Inside a robot's waist, a thin steel cable sleeve stands still while the turntable above it swings by 160° each way, at up to 250°/s. This part sits in the turntable and carries the sleeve's front end.
- Turntable: a 23 mm bore, 5 mm deep, ending at a shoulder with a 20 mm hole. The part must stay in it without screws or glue.
- Sleeve: stainless steel, 18 mm outside, 16.6 mm inside, entering 3 mm.
- Cables leave the sleeve here and twist as the joint turns, so they must meet no metal edge.
- The load is only the sleeve's own weight and the pull of the cables.
- No lubrication after assembly.
- One per robot, 50 a year.

Slow sliding on steel, dry and lightly loaded, suits acetal. The surface speed is only 0.04 m/s. At this number the bush is turned from bar.

The outside is 23.08 mm, so it presses into the 23 mm bore and holds by its own spring. It is 5 mm long and goes home against the shoulder. A small chamfer in front starts it.

The socket for the sleeve is 18.2 mm wide and 3.5 mm deep. The press fit closes it by about 0.08 mm, which still leaves 0.06 mm a side to turn in, and there is 0.5 mm beyond the sleeve's end. Past the socket the bore drops to 16 mm. At 16.6 mm it would be only level with the inside of the sleeve, and the cables could still touch its sawn inner edge across that gap. At 16 mm the plastic stands about 0.3 mm a side inside the steel and holds the cables off the edge. The mouth has a 1 mm chamfer, so the cables bend over smooth plastic.

The model, in FreeCAD:

```python
"""J1 sleeve bush."""

import FreeCAD as App
import Part
from FreeCAD import Vector

WAY = 18
SLEEVE = 0.7
BUSH = 23
SLEEVE_IN = 3
BUSH_L = 5
Z = Vector(0, 0, 1)


def broken(corners):
    """A turned section (r, z); a third number is a chamfer."""
    out = []
    for before, (r, z, *c), after in zip(corners[-1:] + corners[:-1], corners, corners[1:] + corners[:1]):
        corner = Vector(r, 0, z)
        if c:
            for p in (before, after):
                out.append(corner + (Vector(p[0], 0, p[1]) - corner).normalize() * c[0])
        else:
            out.append(corner)
    return out


def turned(section):
    points = broken(section)
    face = Part.Face(Part.makePolygon(points + points[:1]))
    return face.revolve(Vector(0, 0, 0), Z, 360)


def sleeve_bush_section():
    r, outer, lip = WAY / 2, BUSH / 2 + 0.04, SLEEVE_IN + 0.5
    bore = r - SLEEVE - 0.3  # stands inside the sleeve, and holds the cables off its sawn edge
    return [(r + 0.1, 0, 0.4), (outer, 0), (outer, BUSH_L, 0.3), (bore, BUSH_L, 1), (bore, lip), (r + 0.1, lip)]


result = turned(sleeve_bush_section())
Part.show(result)
```
